Dust and trimmings fall onto a linear axis, and its drive needs a roof under which the carriage can run. The roof rests on two end plates, 12 mm thick, whose outer faces are 724 mm apart; M3 threads lie in the middle of each plate's top edge, 32 mm either side of the centre line. Beyond ±50 mm the plates' tops drop by 4.5 mm. The carriage's middle runs 6.5 mm below the resting plane, and its raised sides begin at ±60.5 mm and end 3.5 mm above that plane. Nothing may stand higher than those sides, and there is no support between the plates. We build 600 a year.

Over a free span of 712 mm a flat 2 mm sheet would sag about 3.8 mm under its own weight, more than half the room below it. The edges therefore turn down 4.1 mm and in again by 8 mm, as two channels. They raise the section's stiffness about six times, and the sag falls to about 0.7 mm. The carriage still has 6.5 − 4.1 − 0.7 = 1.7 mm under the lips.

That section is constant from end to end, so I extrude it in 6063-T6, saw it to 724 mm, drill four 3.4 mm holes in a jig and anodise it. At 118 mm wide it clears the carriage's raised sides by 1.5 mm.

The top is 2 mm thick, which leaves 1.5 mm below the height limit. Extra-low screw heads, 0.8 mm high, fit there without a countersink in the thin sheet. Fourteen shallow grooves run along the top. The roof sheds what falls but won't bear a hand.

The model, in CadQuery:

```python
"""Cover."""

import math
import cadquery as cq

CLEAR = {3: 3.4, 4: 4.5, 5: 5.5, 6: 6.6}
BASE_L = 700
PLATE_T = 12
COVER_SCREW_Y = 32
COVER_L, COVER_W, COVER_T = BASE_L + 2 * PLATE_T, 118, 2
COVER_LIP, COVER_LIP_H, COVER_RETURN, COVER_RETURN_T, COVER_LINE_Z = 1.5, 4.1, 8, 1.2, -2  # its edges are channels, open inward
COVER_GROOVE_YS, COVER_GROOVE_W, COVER_GROOVE_DEEP = (6, 11, 16, 21, 26, 38, 43), 1.8, 0.5
SIDES = (-1, 1)
COVER_SCREWS = [(x, s * COVER_SCREW_Y) for x in (-PLATE_T / 2, BASE_L + PLATE_T / 2) for s in SIDES]


def both_sides(half):
    """A whole outline from its half on the positive side."""
    return half + [(-p[0], *p[1:]) for p in reversed(half)]


def cover_outline():
    edge, w = COVER_W / 2, COVER_GROOVE_W / 2
    grooves = [p for y in reversed(COVER_GROOVE_YS) for p in ((y + w, COVER_T), (y, COVER_T - COVER_GROOVE_DEEP, 0.4), (y - w, COVER_T))]
    wall, tip, floor = edge - COVER_LIP, edge - COVER_RETURN, COVER_RETURN_T - COVER_LIP_H
    line = [(edge, COVER_LINE_Z - w / 2), (edge - COVER_GROOVE_DEEP / 2, COVER_LINE_Z, 0.4), (edge, COVER_LINE_Z + w / 2)]
    return both_sides([(wall, 0, 0.5), (wall, floor, 0.5), (tip, floor, 0.5), (tip, -COVER_LIP_H, 0.5), (edge, -COVER_LIP_H, 0.5), *line, (edge, COVER_T, 0.5), *grooves])


def extruded(points, start, length):
    """A bar along x with the outline points (y, z) or (y, z, corner radius)."""
    bar = cq.Workplane("YZ", origin=(start, 0, 0)).polyline([p[:2] for p in points]).close().extrude(length)
    for radius in sorted({p[2] for p in points if len(p) > 2}):
        corners = [p[:2] for p in points if p[2:] == (radius,)]
        bar = (
            bar.edges("|X")
            .filter(lambda e: any(math.dist(c, (e.Center().y, e.Center().z)) < 1e-4 for c in corners))
            .fillet(radius)
        )
    return bar


cover = (
    extruded(cover_outline(), -PLATE_T, COVER_L)
    .copyWorkplane(cq.Workplane("XY", origin=(0, 0, COVER_T)))
    .pushPoints(COVER_SCREWS)
    .hole(CLEAR[3], COVER_T)
)

result = cover
```
